- Carries a drone's camera unit below the belly and closes the opening there.
- Datum: body centre in the seam plane; y forward, z down.
- Belly recess: 33.9 x 22.6 mm, y −9.65 to 12.95, ledge at z 13.8, skin at z 15. Screw bosses at (±11.3, −11.1), in two bays of the recess, 4.1 mm wide, that reach back to y −13.15; pockets under the front edge at x ±8.
- Camera carrier: flat at z 28.5, screws at (±5.9, −2.5), a 7.6 x 4.4 mm wire hole between them, and a collar 17.8 x 7.6 mm inside.
- Video board: 28 x 17 mm, centred at y 1.8, z 11.8 to 12.6, screws at (±11.8, 7.6).
- A 9.5 mm flex and a small two-pole plug pass at y 8.6, x −7 to 3.5.
- The camera head swings within 13 mm of the axis y 17, z 35.
- Warm air from the body must escape here.
- Load: a 13 g camera unit, dropped from 1 m in a padded case. Quantity: 200,000 yearly.

The camera sits well below the front of the belly, so its support has to be stiff and still pass wires. A hollow mast, 17.6 x 7.4 mm with walls of about 1.1 mm, does both. Its screw bosses grow out of the two ends and leave the middle free for leads.

Two tongues hook under the front edge of the recess and two ears at the rear take screws, so two screws hold the plate.

The deck stands 2.2 mm proud of the skin. That gives the video board 3.4 mm for its components, and the board is screwed to two bosses inside the deck. The deck stays clear of the swinging head.

Seven slots of 1.6 x 4 mm let the air out right past the board. A wider slot, 11.3 x 1.8 mm, passes flex and plug.

ABS, injection moulded, suits the tapping screws. The core rises into the mast, and no slides are needed.

The model, in build123d:

```python
"""Camera plate."""

import math
from build123d import *

WALL = 1.2
DRAFT = 1
BELLY_Z = 15
AIR_SLOT_W, AIR_SLOT_PITCH, AIR_SLOT_R = 1.6, 3, 0.7
OUTLETS, OUTLET_Y = 7, (2.4, 6.4)  # under the head, between the mast and the flex's slot
PILOT_D, CLEAR_D, BOSS_D = 1.1, 1.6, 3.3
WELL_D = 2.6
SHORT_SCREW = 4
PLATE_W = 33.6
PLATE_Y = (-9.5, 12.8)
PLATE_R = 3.6
PLATE_RISE = 2.2
PLATE_Z = BELLY_Z - WALL
EAR_X, EAR_Y, EAR_D, EAR_SEAT_Z, DIMPLE_Y = 11.3, -11.1, 3.8, 14.6, -6.2
TONGUE_X, TONGUE_W, TONGUE_Z = 8, 4.4, 13.3
MAST, MAST_SCREW_X, MAST_SLOT = (17.6, 7.4), 5.9, (7.6, 4.4)
VIDEO_BOARD = (28, 17, 0.8)
VIDEO_Z = 11.8
VIDEO_SCREW = (11.8, 7.6)
RIBBON_X = -1.3
RIBBON_CORES = 18
RIBBON_PITCH = 0.5
RIBBON_W = (RIBBON_CORES + 1) * RIBBON_PITCH
RIBBON_WAY = (RIBBON_X - RIBBON_W / 2 - 1.4, RIBBON_X + RIBBON_W / 2 + 0.4)
RIBBON_SLOT_Y, RIBBON_SLOT = 8.6, 1.8  # in the camera plate
TILT_Z = 35
CARRIER_H = 6.5
FLOW_Y = -2.5


def lean(height, degrees=DRAFT):
    return abs(height) * math.tan(math.radians(degrees))


def pin(d, tip, root, degrees=DRAFT):
    """A boss or core pin along z: d across at its tip, wider by the draft at its root."""
    return Solid.make_cone(d / 2, d / 2 + lean(root - tip, degrees), abs(root - tip), Plane((0, 0, tip), (1, 0, 0), (0, 0, root - tip)))


def block(x, y, tip, root, r=0.0, degrees=DRAFT):
    """A rib, pad or pocket along z: x and y are its extents at its tip; it widens by the draft toward its root."""
    with BuildPart() as part:
        for z, more in ((tip, 0), (root, lean(root - tip, degrees))):
            with BuildSketch(Plane.XY.offset(z)), Locations((sum(x) / 2, sum(y) / 2)):
                sizes = (abs(x[1] - x[0]) + 2 * more, abs(y[1] - y[0]) + 2 * more)
                RectangleRounded(*sizes, r + more) if r else Rectangle(*sizes)
        loft(ruled=True)
    return part.part


def span(width, middle=0.0):
    return middle - width / 2, middle + width / 2


def both(x, y):
    return (x, y), (-x, y)


def plate_outline(more=0.0):
    with BuildSketch() as outline:
        with Locations((0, sum(PLATE_Y) / 2)):
            RectangleRounded(PLATE_W + 2 * more, PLATE_Y[1] - PLATE_Y[0] + 2 * more, PLATE_R + more)
        with Locations(*both(EAR_X, EAR_Y + 2)):
            SlotCenterToCenter(4, EAR_D + 2 * more, rotation=90)
    return outline.sketch


def mast(inset, tip, root):
    return block(span(MAST[0] - 2 * inset), span(MAST[1] - 2 * inset, FLOW_Y), tip, root, MAST[1] / 2 - inset - 0.2)


def tongues():
    with BuildPart() as part:
        with BuildSketch(Plane.YZ.offset(TONGUE_X - TONGUE_W / 2)):
            y = PLATE_Y[1]
            Polygon((y - 1.1, PLATE_Z + 0.2), (y - 1.05, TONGUE_Z - 1), (y + 1.5, TONGUE_Z - 1), (y + 1.5, TONGUE_Z - 0.35), (y + 1, TONGUE_Z), (y, TONGUE_Z), (y, PLATE_Z + 0.2), align=None)
        extrude(amount=TONGUE_W, dir=(1, 0, 0))
        mirror(about=Plane.YZ)
    return part.part


def air_outlets():
    """Slots in the camera plate's deck, over the video board"""
    deck = BELLY_Z + PLATE_RISE
    with BuildPart() as slots, GridLocations(AIR_SLOT_PITCH, 0, OUTLETS, 1):
        add(block(span(AIR_SLOT_W), OUTLET_Y, deck - WALL - 0.1, deck + 1, AIR_SLOT_R))
    return slots.solids()


top, deck = TILT_Z - CARRIER_H, BELLY_Z + PLATE_RISE
with BuildPart() as room:
    add(block(span(PLATE_W - 6.2), (PLATE_Y[0] + 3.1, PLATE_Y[1] - 3.1), deck - WALL, PLATE_Z - 1, 1.2, 25))
    add(mast(WALL - 0.1, top - WALL, PLATE_Z))
    with Locations(*both(MAST_SCREW_X, FLOW_Y)):
        add(pin(BOSS_D, top - 4, top), mode=Mode.SUBTRACT)
    with Locations(*both(MAST_SCREW_X + 2, FLOW_Y)):
        add(block(span(4), span(MAST[1]), top - 4, top), mode=Mode.SUBTRACT)  # the bosses grow out of the mast's ends
with BuildPart() as plate:
    extrude(Pos(0, 0, PLATE_Z) * plate_outline(), WALL, dir=(0, 0, 1))
    add(block(span(PLATE_W - 4.4), (PLATE_Y[0] + 1.6, PLATE_Y[1] - 1.6), deck, BELLY_Z, PLATE_R - 1.6, 25))
    fillet(plate.faces().sort_by(Axis.Z)[-1].edges(), 0.8)
    add(mast(0, top, BELLY_Z))  # imitates the yaw motor of a gimbal
    add(room.part, mode=Mode.SUBTRACT)
    add(tongues())
    with Locations(*both(*VIDEO_SCREW)):
        add(pin(BOSS_D, VIDEO_Z + VIDEO_BOARD[2], deck - 0.6))
        add(pin(PILOT_D, VIDEO_Z + SHORT_SCREW + 0.5, VIDEO_Z, 0.5), mode=Mode.SUBTRACT)
    with Locations(*both(EAR_X, EAR_Y)):
        add([pin(WELL_D, EAR_SEAT_Z, BELLY_Z + 1), pin(CLEAR_D, BELLY_Z, PLATE_Z - 1, 0.5)], mode=Mode.SUBTRACT)
    with Locations(*both(EAR_X, DIMPLE_Y)):
        add(pin(2.2, deck - 0.35, deck + 1, 10), mode=Mode.SUBTRACT)
    with Locations(*both(MAST_SCREW_X, FLOW_Y)):
        add(pin(PILOT_D, top - 5, top + 1, 0.5), mode=Mode.SUBTRACT)
    add(block(span(MAST_SLOT[0]), span(MAST_SLOT[1], FLOW_Y), top + 1, top - 2, 0.6), mode=Mode.SUBTRACT)
    add(block(RIBBON_WAY, span(RIBBON_SLOT, RIBBON_SLOT_Y), deck - WALL - 0.1, deck + 1, 0.5, 5), mode=Mode.SUBTRACT)  # passes the flex and the gear motor's plug
    add(air_outlets(), mode=Mode.SUBTRACT)

result = plate.part
```
